Between the main ring of a turning motor body and its output flange we need a part that sets the flange's height and closes the body outside.

Datum: top face of the main ring, z = 0. That ring is 152.96 across outside and 136 inside. A steel core shrunk into it, radius 68.05, swells it by 0.03 on the radius and stands up to z = 3.5. The flange is 157.88 across; its underside lies at z = 3 and its upper rim at z = 13.5, where a dial plate seats. Nothing but the flange may touch the dial. Twelve M4 screws on radius 72, from 15°, pass from the main ring into the flange, and so does a 2.5 mm dowel at radius 72.25, 90°. The flange is shifted by up to 0.06 mm to true it. Stay within radius 85. Static push: 30 kN. Dry room. Make 500 a year.

A flat web, 3 mm thick, lies between main ring and flange and carries the push. It bears on about 3,100 mm², so 30,000 / 3,100 is about 10 MPa, and 6061-T6 is ample. Its bore of 136.6 clears the core.

A collar reaches 9 mm down over the main ring, with a bore of 153.12, and centres the part. Above the web a wall goes up round the flange. Its bore is 158, which leaves the flange its 0.06 for truing, and it ends at z = 13.1, 0.4 below the dial's seat.

With an outside of 160 that wall is only 1 mm thick. So I turn the part from tube and leave the wall until last, while the rest is still stiff. The screw holes are 4.5, so they don't fight the collar for the centring. Nor does the dowel's hole: at 2.6 it would leave 0.05 each way, no more than the collar's own play, so it is drilled 3 and leaves 0.25, as the screw holes do. The lower outside edge is bevelled, and the part is painted black on its outside only. The web's faces and the bores stay bare, since paint would fill the play at collar and flange and upset the flange's height.

The model, in FreeCAD:

```python
"""Upper ring. Heights count from the motor's underside: the brief's z = 0, the main ring's top face, is RING_TOP = 76 here."""

import FreeCAD as App
import Part
from FreeCAD import Vector
from math import cos, dist, radians, sin

LEAD = 0.6  # lead-in of bores and spigots; it clears the radius in the mating corner
EDGE = 0.3  # broken edges and hole mouths
CLEARANCE = {2: 2.4, 2.5: 2.9, 3: 3.4, 4: 4.5, 5: 5.5, 6: 6.6, 8: 9}
BODY_R = 80
MOTOR_H = 92.5
PILOT_H = 3
RIM_TOP = MOTOR_H - PILOT_H
SHELL_TOP = RIM_TOP - 0.4  # the load seats on the flange's rim alone
WAIST_R = 76.5
WAIST_TOP = 67
BEVEL_W = 1
BEVEL_H = 2
CORE_R = 68
RING_TOP = 76
REGISTER_R = WAIST_R + 0.06  # the collar's bore; the core swells the main ring by 0.03 in it
TIE_SCREWS = (72, 12, 15)  # r, count, start: holes on a circle, the first at the angle start
RING_DOWEL_D, RING_DOWEL_ANGLE = 2.5, 90  # it only clocks the rings; the tie screws carry the torque
RING_DOWEL_R = (CORE_R + WAIST_R) / 2  # in the middle of the main ring's wall, 1.7 diameters from each side
FLANGE_R = 79
FLANGE_BOTTOM = 79
FLANGE_IN = CORE_R + 0.3


def polar(r, angle, z=0):
    return Vector(r * cos(radians(angle)), r * sin(radians(angle)), z)


def ring(pattern, z=0):
    r, count, start = pattern
    return [polar(r, start + 360 * k / count, z) for k in range(count)]


def chamfered(corners):
    """A closed outline from corners (r, h) or (r, h, chamfer)."""
    points = []
    for k, corner in enumerate(corners):
        here = corner[:2]
        if len(corner) == 2:
            points.append(here)
            continue
        for other in (corners[k - 1][:2], corners[(k + 1) % len(corners)][:2]):
            share = corner[2] / dist(here, other)
            points.append(tuple(a + (b - a) * share for a, b in zip(here, other)))
    return points


def turned(corners):
    """A turned piece, from its section beside the z axis."""
    points = [Vector(r, 0, h) for r, h in chamfered(corners)]
    face = Part.Face(Part.makePolygon(points + points[:1]))
    return face.revolve(Vector(0, 0, 0), Vector(0, 0, 1), 360)


def hole_shape(d, depth):
    """One hole as a solid, going up from z = 0."""
    r = d / 2
    return turned([(0, 0), (r + EDGE, 0), (r, EDGE), (r, depth), (0, depth)])


UPPER_SECTION = [
    (REGISTER_R, WAIST_TOP, LEAD), (BODY_R - BEVEL_W, WAIST_TOP), (BODY_R, WAIST_TOP + BEVEL_H), (BODY_R, SHELL_TOP, EDGE), (FLANGE_R, SHELL_TOP, EDGE),
    (FLANGE_R, FLANGE_BOTTOM), (FLANGE_IN, FLANGE_BOTTOM, EDGE), (FLANGE_IN, RING_TOP, EDGE), (REGISTER_R, RING_TOP),
]

tie_screw = hole_shape(CLEARANCE[4], FLANGE_BOTTOM - RING_TOP)
ring_dowel = hole_shape(RING_DOWEL_D + 0.5, FLANGE_BOTTOM - RING_TOP)  # loose, so that the collar alone centres

holes = [tie_screw.translated(point) for point in ring(TIE_SCREWS, RING_TOP)]
holes.append(ring_dowel.translated(polar(RING_DOWEL_R, RING_DOWEL_ANGLE, RING_TOP)))

upper = turned(UPPER_SECTION).cut(holes)

result = upper
Part.show(result)
```
